Gas that collects under a sloping steel lid on a transformer has to rise into a pipe joint above. Design the short passage between the two.

- Datum: the centre of a 22 mm hole in the lid's upper face.
- The lid slopes at 5 degrees; the passage stands upright.
- A round flange, 100 mm across with a 22 mm bore, lies level. Its underside is 106.6 mm above the datum.
- Four M10 nuts sit under the flange on a 75 mm circle, and a spanner must turn them.
- Both joints are permanent and oil-tight.
- Oil inside, up to 100 °C, from full vacuum to 0.55 bar.
- It also steadies the flange while the pipework is bolted up.
- Weather outside; 40 a year.

A length of standard steel pipe does the job, sawn to length and welded at both ends. I take 33.7 x 3.2 mm in S235. Its bore of 27.3 mm surrounds both 22 mm holes with over 2 mm to spare, so a small error in setting up doesn't narrow the way for the gas.

The outside leaves room as well. A nut's corners come within 28 mm of the axis and the pipe ends at 17 mm, so the weld and a spanner both fit. The wall is far thicker than the pressure needs, but it takes a sound weld and holds the flange firmly.

The top is cut square and the foot at 5 degrees, to follow the lid. Cut square, it would stand open by 33.7 × tan 5° = 2.9 mm on one side. Along its axis the stub is 106.6 mm long, which sets the flange at its height without packing.

The model, in build123d:

```python
"""Middle vent stub."""

from build123d import *

RIM_Z = 1830
STOP_T = 6
COVER_T = 16
COVER_Z = RIM_Z + STOP_T + COVER_T
TURRET_PITCH, TURRET_Y, LEAN_OUT, LEAN_FORWARD = 810, -160, 14.5, 5
TURRET_H = 404
TURRET_TOP_T = 14
TURRET_TOP = TURRET_H + TURRET_TOP_T
VENT_R = 241
DN25_D = 33.7
DN25_WALL = 3.2
DN25_T = 14
GAS_JOINT_Z = 2410
X = Vector(1, 0, 0)
Z = Vector(0, 0, 1)
PHASES = (-1, 0, 1)


def frame(origin, z=Z, x=X):
    """A place with its z axis along z, and its x axis as near to x as may be."""
    z = Vector(z).normalized()
    return Location(Plane(origin, x - z * x.dot(z), z))


def point(place, *at):
    return (place * Pos(*at)).position if at else place.position


def way(place, direction=Z):
    return point(place, *direction) - place.position


LEANS = [Pos(k * TURRET_PITCH, TURRET_Y, COVER_Z) * Rot(LEAN_FORWARD, 0, 0) * Rot(0, k * LEAN_OUT, 0) for k in PHASES]
TURRETS = [frame(p.position, way(p), Z) for p in LEANS]  # x points uphill, to the gas vent
VENTS = [point(p, VENT_R, 0, TURRET_TOP) for p in TURRETS]
diameter = DN25_D
wall = DN25_WALL
length = GAS_JOINT_Z - DN25_T - VENTS[1].Z
mitre = LEAN_FORWARD

with BuildPart() as part:
    below = diameter if mitre else 0
    with BuildSketch(Plane.XY.offset(-below)):
        Circle(diameter / 2)
        Circle(diameter / 2 - wall, mode=Mode.SUBTRACT)
    extrude(amount=length + below)
    if mitre:
        split(bisect_by=Plane.XY.rotated((0, mitre, 0)))

result = part.part
```
